A bucket-top parts washer needs a loose sieve that lets dirty cleaner run back to the bucket but stops parts of 3 mm and up. The user moves it by hand between two round recesses. Each is 41.0 mm across at its mouth, 40.8 mm at its ledge and 5.5 mm deep; measured at the ledge, the opening below is 33 mm across in one and 39 mm in the other. It must not stand above either recess. Up to 3.5 L/min of water-based cleaner at 35 °C passes through. Larger parts bridge the recess, so it carries only about 5 N of small ones. The washer sells 20,000 a year, with one sieve in each.

One sieve has to suit both recesses, so the foot is 40.2 mm across. It drops in freely, and even when pushed to one side it still bears by 0.3 mm round the 39 mm opening. It is 5.5 mm high, flush with the recess.

The sieve plate is 1.6 mm thick and sits 2 mm above the foot. Over the 33 mm opening the outermost holes lie partly above the ledge, and this gap lets them drain. There are 61 holes of 2.5 mm, in four rings round a central one, with 1.6 mm webs. They give 299 mm², so 3.5 L/min needs only about 5 mm of liquid standing above.

I injection mould it in polypropylene, which withstands the cleaner. Pins in the mould form the holes, and the rim is drafted from the foot, so a plain two-plate mould does it.

CAD program (CadQuery, mm):

```python
"""Strainer."""

import cadquery as cq

STRAINER_R, STRAINER_H, STRAINER_Z = 20.1, 5.5, (2, 3.6)
STRAINER_RINGS, STRAINER_PITCH, STRAINER_HOLE_D = 4, 4.1, 2.5


def turned(points):
    """A closed (r, z) outline revolved about z."""
    return cq.Workplane("XZ").polyline(points).close().revolve(360, (0, 0, 0), (0, 1, 0))


def make_strainer():
    under, top = STRAINER_Z
    strainer = turned([(0, under), (STRAINER_R - 1.7, under), (STRAINER_R - 1.6, 0), (STRAINER_R, 0), (STRAINER_R - 0.1, STRAINER_H),
                       (STRAINER_R - 1.4, STRAINER_H), (STRAINER_R - 1.5, top), (0, top)])
    strainer = strainer.cut(cq.Workplane("XY").circle(STRAINER_HOLE_D / 2).extrude(STRAINER_H))
    for k in range(1, STRAINER_RINGS + 1):
        ring = (
            cq.Workplane("XY")
            .polarArray(k * STRAINER_PITCH, 0, 360, 6 * k)
            .circle(STRAINER_HOLE_D / 2)
            .extrude(STRAINER_H)
        )
        strainer = strainer.cut(ring)
    return strainer


result = make_strainer()
```
